In the back of a 5 x 7 inch camera, a sprung frame holds the ground glass and lifts when a film holder is slid in beneath it. It lies in a bed 151 mm wide, closed at one end 101.5 mm from the picture's centre and open at the other, where the holder enters. The holder is 13 mm thick, and across each face it has a rib up to 1.5 mm high, which starts 91.5 mm from the picture's centre, toward the open end. The glass is 127 x 178 x 2 mm, with its corners cut off by 12 mm, and its ground face must lie 5.8 mm (within 0.25) from the bed, over a clear picture of 120 x 171 mm. Four 3 mm pins guide the frame, two on each side, 88 mm either way from the centre and 5.5 mm above the bed; springs press on each with about 8 N. Clips for the glass and two finger lifts are screwed on behind. It must stay flat in damp air. 200 a year.

Flatness and one exact depth matter most. I use 9 mm plywood, which stays flat where a solid frame with narrow sides could warp, and paint it black against reflections.

The glass lies in a rebate of 128 x 179 mm, routed from behind to leave 5.8 mm under the ground face. The back of the glass ends 1.2 mm below the frame, which leaves room for pads under the clips.

The frame is 150.5 mm wide, with 0.25 mm of play on each side of the bed. Beside the glass, 11.25 mm of wood remains, enough for pin holes 8 mm deep. They are 2.95 mm across, so the 3 mm pins grip.

The end where the holder enters is sawn to a 40 degree bevel, from 89 mm at the bed to 99.7 mm at the back. The holder's edge rides up it and lifts the frame, so the user need not hold the screen open. The finger lifts continue the slope above 9 mm, because the holder is thicker than the frame.

The bevel starts at 89 mm to clear a holder's rear rib of the full 1.5 mm. From 90 mm, it would be only 1.26 mm above the holder where the rib starts, so the rib would hold that end 0.24 mm off it. From 89 mm, it is 2.1 mm above the holder there, which leaves 0.6 mm above the rib. The finger lifts' screw holes are set out from the bevel's back edge, so the lifts stay in line with it.

CAD program (CadQuery, mm):

```python
"""Screen frame. Its bevelled end rides up on the holder; its lower edge stops 2.5 mm short of the holder's rear rib, so that the bevel clears it."""

from math import radians, tan
import cadquery as cq

PLAY = 0.25
BRASS_T, THIN_T = 1.5, 1
HOLDER_W = 150
HOLDER_END = 101.5
FILM_DEPTH = 5.8
WINDOW_W = 120
WINDOW_H = 171
GLASS_W = 127
GLASS_H = 178
SCREEN_T = 9
BED_W = HOLDER_W + 1
SCREEN_END = 89
LEAD_IN = 40
LIFT_X = 69.5
SCREEN_TIP = SCREEN_END + SCREEN_T / tan(radians(LEAD_IN))
SCREEN_PIN, SCREEN_PIN_Y, SCREEN_PIN_Z, SCREEN_PIN_IN, PIN_GRIP = 3, 88, 5.5, 8, 0.05
SIDES = (-1, 1)
SCREEN_PINS = [(y * SCREEN_PIN_Y, SCREEN_PIN_Z) for y in SIDES]

# Slotted brass wood screws of one job: d, length, places; each place is where a head bears.
SCREWS = {
    "Glass screw": (2, 7, [(s * (GLASS_W / 2 + 6), y * 40, SCREEN_T + THIN_T) for s in SIDES for y in SIDES]),
    "Lift screw": (2, 8, [(s * LIFT_X, SCREEN_TIP + y, SCREEN_T + BRASS_T) for s in SIDES for y in (-32, -18)]),
}


def slab(width, height, radius, z):
    """A rectangle with round corners between two heights."""
    return (
        cq.Workplane("XY", origin=(0, 0, z[0]))
        .rect(width, height)
        .extrude(z[1] - z[0])
        .edges("|Z")
        .fillet(radius)
    )


def pilot_holes(name):
    d, length, places = SCREWS[name]
    return cq.Workplane("XY").pushPoints(places).circle(round(d * 14) / 40).extrude(-(length + 0.5))


frame = (
    cq.Workplane("YZ")
    .polyline([(PLAY - HOLDER_END, 0), (SCREEN_END, 0), (SCREEN_TIP, SCREEN_T), (PLAY - HOLDER_END, SCREEN_T)])
    .close()
    .extrude(BED_W / 2 - PLAY, both=True)
    .cut(slab(WINDOW_W, WINDOW_H, 4, (0, SCREEN_T)))
    .cut(slab(GLASS_W + 1, GLASS_H + 1, 4, (FILM_DEPTH, SCREEN_T)))
)
for s in SIDES:
    frame = frame.cut(
        cq.Workplane("YZ", origin=(s * (BED_W / 2 - PLAY - SCREEN_PIN_IN), 0, 0))
        .pushPoints(SCREEN_PINS)
        .circle((SCREEN_PIN - PIN_GRIP) / 2)
        .extrude(s * 25)
    )
frame = frame.cut(pilot_holes("Glass screw")).cut(pilot_holes("Lift screw"))

result = frame
```
